Datum: the stator's rear face, the shaft axis, and 0° toward the lead exit.

- Job: joins the winding ends of a stepper motor to its four leads and takes any pull on them.
- Seat: an octagonal plastic rim, 6.3 mm behind the datum.
- Winding pins: four, 1 mm thick, at a radius of 26.1 mm and at ±67.5° and ±157.5°. They end 8 mm behind the datum.
- Leads: 1.75 mm across, soldered on the rear face. They leave at 0° and are bound down in pairs by 2 mm cable ties at ±22.5°, centred 21.5 mm from the axis.
- Rear bell: floor 10 mm behind the datum; inner wall up to 18.5 mm in radius, outer wall an octagon 52 mm across flats.
- Load: 30 N on the leads together; 3.0 A each.
- Quantity: 200,000 a year.

The space left between the bell's walls is a ring, so the board is one: an octagon 51.4 mm across flats with a 38 mm bore. FR4 is etched, drilled and routed to this outline. It is 1 mm thick, because pins, leads and ties must all fit above it under the bell's floor.

The four pin holes are 1.2 mm for 1 mm pins. The uneven spacing of the pins means that the board cannot be set on at a wrong angle.

A pull on the leads must not reach their solder joints. At ±22.5° the ring is therefore narrowed to necks 3.5 mm wide, exactly two leads side by side, and a tie round each neck clamps its pair. The outer slot is closed, 1.2 x 2.6 mm. The inner one opens into the bore, so the tie is easy to pass round.

CAD program (CadQuery, mm):

```python
"""Terminal board. z = 0 is its front face, which sits on the rim 6.3 mm behind the datum; z runs rearward and x toward the lead exit."""

from math import cos, radians, sin
import cadquery as cq

YOKE = 25.7
POLES = 8
HALF_POLE_ANGLE = 180 / POLES
PIN_RADIUS = 26.1
PIN_ANGLES = [k * HALF_POLE_ANGLE for k in (-3, -7, 7, 3)]  # A+, A-, B-, B+; uneven, so that the board goes on one way only
BOARD_THICK, BOARD_BORE, BOARD_R, PIN_HOLE_D = 1, 38, 3, 1.2
LEAD_D = 1.75
TIE_RADIUS = 21.5
TIE_SLOT = (1.2, 2.6)
TIE_ANGLES = (-HALF_POLE_ANGLE, HALF_POLE_ANGLE)


def polar(radius, across, angle):
    """The point (radius, across), turned about the shaft axis by angle."""
    c, s = cos(radians(angle)), sin(radians(angle))
    return radius * c - across * s, radius * s + across * c


PINS = [polar(PIN_RADIUS, 0, angle) for angle in PIN_ANGLES]


def octagon(apothem, corner=0):
    body = (
        cq.Workplane("XY")
        .polygon(POLES, 2 * apothem / cos(radians(HALF_POLE_ANGLE)))
        .extrude(BOARD_THICK)
        .rotate((0, 0, 0), (0, 0, 1), HALF_POLE_ANGLE)
    )
    if corner:
        body = body.edges("|Z").fillet(corner)
    return body


def tie_slot(inner_radius, length, angle):
    return (
        cq.Workplane("XY")
        .box(length, TIE_SLOT[1], BOARD_THICK, centered=(False, True, False))
        .edges("|Z")
        .fillet(0.5)
        .translate((inner_radius, 0, 0))
        .rotate((0, 0, 0), (0, 0, 1), angle)
    )


def board_outline():
    """A ring with two necks, each as wide as the pair of leads that is tied down on it."""
    ring = octagon(YOKE, BOARD_R).cut(cq.Workplane("XY").circle(BOARD_BORE / 2).extrude(BOARD_THICK))
    for angle in TIE_ANGLES:
        ring = ring.cut(tie_slot(TIE_RADIUS + LEAD_D, TIE_SLOT[0], angle))
        ring = ring.cut(tie_slot(TIE_RADIUS - LEAD_D - 2 * TIE_SLOT[0], 2 * TIE_SLOT[0], angle))
    return ring


pin_holes = cq.Workplane("XY").pushPoints(PINS).circle(PIN_HOLE_D / 2).extrude(BOARD_THICK)
board = board_outline().cut(pin_holes)

result = board
```
